On the end wall of a stacked battery module, this part passes bus and data lines up and down to the next modules and lets a branch of each into the housing. Positions run from its centre on the wall's outer face.

- Bus, 320 to 480 V: vertical axes 28 mm to either side, 10.5 mm out. Each holds an 8 × 34 mm splice and takes M16 × 1.5 gland caps above and below.
- Data: central axis, 22.5 mm out, with a 16 × 43 × 16 mm twin socket. M20 × 1.5 plugs seat at heights of ±35 mm and seal in a 14.6 mm bore.
- Wall: M3 nuts at ±15.3 × ±19 mm. A 1.8 mm sponge gasket works at 1.2 mm.
- Resin is poured round splices and socket from the wall side.
- Room: 37.5 mm to either side, 38 mm out.
- Hosed outdoors (IP66).
- 40,000 a year.

Plus, data and minus each get their own chamber on one 74 × 50 mm flange, so resin and two walls part them. All three chambers open toward the wall and can be filled with the flange up. They are 45 mm long, which leaves about 5 mm beyond each end of a splice, where the resin grips the lead's jacket.

The data chamber reaches 34 mm out, which puts its ceiling at 31.5 mm and stays within the 38 mm of room. The socket's top lies 22.5 + 8 = 30.5 mm out. With the ceiling level with it, the 1.3 mm radii in the ceiling's corners would stop a square-edged socket about 0.6 mm short, off the axis of its plugs. The higher ceiling doesn't seat the socket, which by itself would sink about 0.3 mm too far with the flange up. So bungs with RJ45 noses must stand in both ports and hold it on the plugs' axis until the resin has set.

The part is injection moulded in flame-retardant PBT with 30% glass, with 2.5 mm walls and 1° of draft. The parting climbs to the axes of the six spigots, so the two mould halves form the threads and nothing has to be unscrewed. Two slides core the bores. At the data ports, behind the short lead-in, (18.2 − 14.7) / 2 = 1.75 mm of wall remains under the thread.

A 1.2 mm collar round each screw meets the wall. It stops the gasket at (1.8 − 1.2) / 1.8 = 33% squeeze, however hard the screw is driven.

The part in FreeCAD (millimetres):

```python
"""Junction body. Three closed chambers on one flange: plus, data, minus, each with a threaded spigot up and down."""

import math
import FreeCAD as App
import Part
from FreeCAD import Vector

BOTH = (-1, 1)
CLEAR = {3: 3.4, 4: 4.5, 5: 5.5, 6: 6.6, 8: 8.4}
SHUT_OFF = 3  # lean of the edges along which the halves of a mould shut
JUNCTION_H = 50
JUNCTION_WALL = 2.5
BUTTRESS = 0.6
JUNCTION_SEAL = 1.2
JUNCTION_FLANGE = 4.5
JUNCTION_SCREWS = [(i * 15.3, j * 19) for i in BOTH for j in BOTH]
CHAMBER_R, CHAMBER_EDGE = 1.3, 3  # a chamber's corners, inside and outside
JUNCTION_COLLAR = 5.8  # round each screw, as high as the squeezed gasket
LEAD_OFF, LEAD_OUT, LEAD_D, HUMP_W, HUMP_OUT = 28, 10.5, 8, 18, 20
DATA_OUT = 22.5
TOWER_W = 23
TOWER_OUT = 34  # the ceiling lies 1 beyond the data socket, so that its corner radii clear it
GLAND_THREAD = 16
GLAND_SPIGOT = 40
PORT_THREAD = 20
PORT_SPIGOT = 35
PORT_BORE = 14.6
BORE_LEAD = (0.4, 1.2)  # lead-in of each spigot: wide, long
PANEL_H, PANEL_RIM, PANEL_DEEP = 20, 4, 0.5  # sunk in the top of each chamber
POCKET_OFF, POCKET_H, POCKET_W = 19, 6, {HUMP_W: 10, TOWER_W: 7}  # and a small pocket at each of its ends
SPIGOTS = [(i * LEAD_OFF, LEAD_OUT, GLAND_THREAD, LEAD_D + 2, GLAND_SPIGOT) for i in BOTH] + [(0, DATA_OUT, PORT_THREAD, PORT_BORE, PORT_SPIGOT)]  # x, out, thread, bore, reach
CHAMBERS = [(-LEAD_OFF, HUMP_W, HUMP_OUT), (0, TOWER_W, TOWER_OUT), (LEAD_OFF, HUMP_W, HUMP_OUT)]  # x, wide, out


def lean(high, angle=SHUT_OFF):
    """How far a drafted face strays over its height."""
    return high * math.tan(math.radians(angle))


def drafted_block(x, wide, long, top):
    """From the seal up to top, its four sides leaning in by 1 degree."""
    high = top - JUNCTION_SEAL
    inset = lean(high, 1)
    block = Part.makeWedge(
        -wide / 2, 0, -long / 2, -long / 2 + inset, -wide / 2 + inset,
        wide / 2, high, long / 2, long / 2 - inset, wide / 2 - inset,
    )
    block.rotate(Vector(0, 0, 0), Vector(1, 0, 0), 90)
    block.translate(Vector(x, 0, JUNCTION_SEAL))
    return block


def junction_bores(way):
    """The drafted bores of the three spigots that point one way along y, each with its lead-in."""
    wide, long = BORE_LEAD
    along = Vector(0, way, 0)
    bores = []
    for x, out, _, bore, reach in SPIGOTS:
        hole = Part.makeCone(bore / 2 - 0.35, bore / 2 + 0.05, reach, Vector(x, 0, out), along)
        lead_in = Part.makeCone(bore / 2, bore / 2 + wide, long, Vector(x, way * (reach - long), out), along)
        bores.append(hole.fuse(lead_in).removeSplitter())
    return bores


def buttress_width(thread, below):
    """So far below the axis of its spigot."""
    return thread + BUTTRESS / 2 + 2 * lean(below)


def chamber_room(x, wide, out):
    room = drafted_block(x, wide - 2 * JUNCTION_WALL, JUNCTION_H - 2 * JUNCTION_WALL, out - JUNCTION_WALL)
    return room.makeFillet(CHAMBER_R, [e for e in room.Edges if e.CenterOfMass.z > JUNCTION_FLANGE])


def rectangle(x, z, wide, long):
    a, b = wide / 2, long / 2
    return Part.makePolygon([Vector(x + i * a, j * b, z) for i, j in ((-1, -1), (1, -1), (1, 1), (-1, 1), (-1, -1))])


def pocket(x, y, top, wide, long):
    """Sunk from top, with rounded corners."""
    box = Part.makeBox(wide, long, PANEL_DEEP, Vector(x - wide / 2, y - long / 2, top - PANEL_DEEP))
    return box.makeFillet(2, [e for e in box.Edges if e.BoundBox.ZLength > PANEL_DEEP / 2])


bores = junction_bores(1) + junction_bores(-1)
rooms = [chamber_room(x, wide, out) for x, wide, out in CHAMBERS]

body = drafted_block(0, 2 * LEAD_OFF, JUNCTION_H, JUNCTION_FLANGE)
body = body.multiFuse([drafted_block(x, wide, JUNCTION_H, out) for x, wide, out in CHAMBERS]).removeSplitter()
# the long top edges of the chambers
body = body.makeFillet(CHAMBER_EDGE, [e for e in body.Edges if e.CenterOfMass.z > LEAD_OUT and e.BoundBox.XLength < 0.01])

for x, out, thread, _, reach in SPIGOTS:
    sections = []
    for z, proud in ((JUNCTION_SEAL, 0), (out, BUTTRESS)):  # buttresses, where the parting climbs to the spigots' axis
        sections.append(rectangle(x, z, buttress_width(thread, out - z), JUNCTION_H + 2 * proud))
    body = body.fuse(Part.makeLoft(sections, True, True)).removeSplitter()
    spigot = Part.makeCylinder(thread / 2, 2 * reach, Vector(x, -reach, out), Vector(0, 1, 0))
    body = body.fuse(spigot).removeSplitter()

body = body.cut(bores + rooms)

pockets = []
for x, wide, out in CHAMBERS:
    pockets.append(pocket(x, 0, out, wide - 2 * PANEL_RIM, PANEL_H))
    for j in BOTH:
        pockets.append(pocket(x, j * POCKET_OFF, out, POCKET_W[wide], POCKET_H))
body = body.cut(pockets)

collars = [Part.makeCone(JUNCTION_COLLAR / 2 - 0.1, JUNCTION_COLLAR / 2, JUNCTION_SEAL, Vector(x, y, 0)) for x, y in JUNCTION_SCREWS]
holes = [Part.makeCylinder(CLEAR[3] / 2, JUNCTION_FLANGE, Vector(x, y, 0)) for x, y in JUNCTION_SCREWS]
body = body.multiFuse(collars).cut(holes)

result = body.removeSplitter()
Part.show(result)
```
